Left pivot of the tilting head on a bench welding positioner. Depths are measured inward from the upright's outer face, along the tilt axis.

- Fit a steel boss with a 36 mm bore from 0 to 16 mm deep. Its flat outer face is 65.7 mm across, with three M6 threads on a 52 mm circle.
- Carry the head's bronze bush, 25 mm bore, which lies from 30 to 50 mm deep. The gearbox case begins at 50 mm.
- Support 1.6 kN, this side's share of a 3.7 kN load and head, centred 39 mm deep.
- Let the head tilt through 135 degrees by hand, now and then.
- Leave the head about 1 mm of side play, because a clamp at the other upright draws it that way.
- Go in from outside once the head hangs in place, and come out again for service.
- Greased at assembly; dusty workshop; 1,000 a year.

Because the pin enters from outside, its diameters step down inward: a 64 mm flange, a 35.9 mm shank and a 24.84 mm journal. It is turned from C45, which is harder than the bronze it runs in. Shank and journal are cut in one chucking, so they share one axis.

The shank ends 29 mm deep, 1 mm short of the bush, and leaves the head its side play. The journal is 19 mm long and stops 2 mm before the gearbox case. It covers 18 mm of the bush, where the pressure is 1,600 / (25 × 18) = 3.6 MPa. Bending at the journal's shoulder is about 16 N m, or 11 MPa.

The 5 mm flange has three 6.6 mm holes for the M6 screws and sets the depth. A blind M8 thread in its outer face takes a puller for service. A 0.8 mm chamfer leads the journal into the bush.

The part in build123d (millimetres):

```python
"""Left pin."""

from build123d import *

SIDE_X = 112
BLIND = {8: (6.8, 18, 23), 12: (10.2, 24, 31)}  # blind threads: core size, tapped and drilled depth
PIN_FLANGE, PIN_FLANGE_T, PIN_D, PIN_CIRCLE = 64, 5, 36, 52
JOURNAL = 25
JOURNAL_L = 19
END_PLAY = 1
CHEEK_T = 20
TABLE_X = 22
CASE_TOP = 84
UP, DOWN = (Align.CENTER, Align.CENTER, Align.MIN), (Align.CENTER, Align.CENTER, Align.MAX)
CUT = Mode.SUBTRACT
X, Y, Z = Vector(1, 0, 0), Vector(0, 1, 0), Vector(0, 0, 1)


def at(x, y, z, way):
    """A place whose z axis points this way."""
    return Plane((x, y, z), x_dir=Y if way.X else X, z_dir=way).location


def turned(*profile):
    """A body of revolution through (diameter, z) corners."""
    with BuildPart() as p:
        with BuildSketch(Plane.XZ):
            Polygon(*[(d / 2, z) for d, z in profile], align=None)
        revolve(axis=Axis.Z)
    return p.part


def blind(size):
    core, tapped, drilled = BLIND[size]
    return turned((0, 0), (size, 0), (size, -tapped), (core, -tapped), (core, -drilled), (0, -drilled - 0.3 * core))


def pin_circle():
    return PolarLocations(PIN_CIRCLE / 2, 3, 90)


cheek_face = CASE_TOP + CHEEK_T - TABLE_X

shank = SIDE_X - cheek_face - END_PLAY
with BuildPart() as p:
    Cylinder(PIN_FLANGE / 2, PIN_FLANGE_T, align=DOWN)
    Cylinder(PIN_D / 2 - 0.05, shank, align=UP)
    Cylinder(JOURNAL / 2 - 0.08, shank + JOURNAL_L, align=UP)
    rims = p.edges().filter_by(GeomType.CIRCLE).sort_by(Axis.Z)
    chamfer([rims[0], rims[-1]], 0.8)
    with pin_circle():
        Hole(3.3)
    with Locations(at(0, 0, -PIN_FLANGE_T, -Z)):
        add(blind(8), mode=CUT)  # takes a puller

result = p.part
```
